Two lugs, one on each side of a boom, take the thrust of the cylinder that raises it. 120 a year, one design for both sides if you can.

Datum is the boom's pivot: x forward along the boom, z up. The boom's upright sides are 140 apart and flat from z 158 to 262. The cylinder's eye, 138 wide, hangs between the lugs on a 40 mm pin at x 432, z 28. It pushes with up to 178 kN in all, from 84° above the boom's line when lowered to 28° when raised. A welded saddle occupies the boom's sides up to x 130.

Small units also need M6 threads. On the left: x 175 and 275 at z 215, and x 195 and 255 at z 72. On the right: x 340 at z 138 and 242. Outdoor use.

Each lug carries 89 kN. I choose 12 mm S355 plate, laser-cut. Bearing on the pin is 89,000 / (40 × 12) = 185 MPa. The eye has a radius of 46 mm, which leaves 26 mm of metal on each side of the hole: 89,000 / (2 × 26 × 12) = 143 MPa.

The thrust turns from nearly square to the boom to mostly along it. So the lug isn't an arm but a broad plate that runs back and up from the eye. It starts at x 132, just ahead of the saddle, and its top edge at z 264 follows the top of the boom's flat for 180 mm between its rounded corners. That spreads the weld along the flat instead of loading one short line. The corner between eye and front edge is rounded to 40 mm to avoid a notch.

All six M6 holes go into both lugs. Each side uses its own and leaves the rest empty, which costs a few holes and saves a second part.

The model, in CadQuery:

```python
"""Lift lug."""

import math
import cadquery as cq

LIFT_EYE = (432, 28)
LUG_T = 12
WIRE_SCREWS, BOOM_SENSOR = [(175, 215), (275, 215)], (225, 72)
STAGE_VALVE_AT = (340, 190)
STAGE_VALVE_FEET = [(-52, 0), (52, 0)]
SENSOR_FEET = [(-30, 0), (30, 0)]


def polar(radius, angle, about=(0, 0)):
    return about[0] + radius * math.cos(math.radians(angle)), about[1] + radius * math.sin(math.radians(angle))


lug = (
    cq.Workplane("XZ")
    .moveTo(132, 36)
    .lineTo(*polar(46, -100, LIFT_EYE))
    .threePointArc(polar(46, 0, LIFT_EYE), polar(46, 65, LIFT_EYE))
    .lineTo(378, 105)
    .lineTo(352, 264)
    .lineTo(132, 264)
    .close()
    .extrude(LUG_T / 2, both=True)
)

lug = lug.edges("|Y and <X").fillet(10)
lug = lug.edges("|Y").edges(cq.selectors.NearestToPointSelector((378, 0, 105))).fillet(40)
lug = lug.edges("|Y").edges(cq.selectors.NearestToPointSelector((352, 0, 264))).fillet(35)

result = (
    lug.copyWorkplane(cq.Workplane("XZ", origin=(0, -LUG_T / 2, 0)))
    .pushPoints([LIFT_EYE])
    .hole(40)
    .pushPoints(
        WIRE_SCREWS
        + [(BOOM_SENSOR[0] + x, BOOM_SENSOR[1]) for x, _ in SENSOR_FEET]
        + [(STAGE_VALVE_AT[0], STAGE_VALVE_AT[1] + z) for z, _ in STAGE_VALVE_FEET]
    )
    .hole(6)
)
```
